- Holds the photocell that finds the top of a pallet load while a film carriage climbs.
- Datum: top of the carriage's 6 mm steel shelf, at its edge toward the load; Y toward the load.
- Photocell: M18 × 1 barrel, 55 long, 30 g, range 1 m. It looks along Y, level, with its axis 34 above the shelf. Its face must reach the shelf's edge, so that nothing blocks the beam.
- Behind it a junction box begins at Y −87. A brake cover stands 57 to one side of the axis.
- Knocks during roll changes: allow 50 N at the barrel.
- 150 a year.

Height and direction are given, so the piece is a small upright across the beam, welded to the shelf 20 mm inside its edge. From there a 55 mm barrel can show its face 5 mm past the edge and still keep 37 mm behind it for the cable.

A 50 N knock at 34 mm gives 50 × 34 / 60 mm³ = 28 MPa in a plate 40 wide and 3 thick. Thicker plate would bring nothing. The M18 × 1 thread is cut in the plate and has three turns there; a lock nut secures the cell, which can be screwed in or out to set its face.

The 40 mm width leaves 11 mm of plate on each side of the thread and 37 mm to the brake cover. The upper corners are rounded at 15 mm, because hands pass here with film. Laser-cut S235, flat.

The part in CadQuery (millimetres):

```python
"""Photocell lug, drawn where it sits in the machine: the shelf's top is z = 584, its edge toward the load y = 170."""

import cadquery as cq

LUG_T = 3
SHELF_Z = (578, 584)
PHOTOCELL_AT = (268, 150, 618)

x, y, z = PHOTOCELL_AT
result = (
    cq.Workplane("XZ", origin=(0, y, 0))
    .moveTo(x, (SHELF_Z[1] + z + 20) / 2)
    .rect(40, z + 20 - SHELF_Z[1])
    .extrude(LUG_T)
    .edges("|Y and >Z")
    .fillet(15)
    .faces("<Y")
    .workplane(origin=PHOTOCELL_AT)
    .hole(18)
)
```
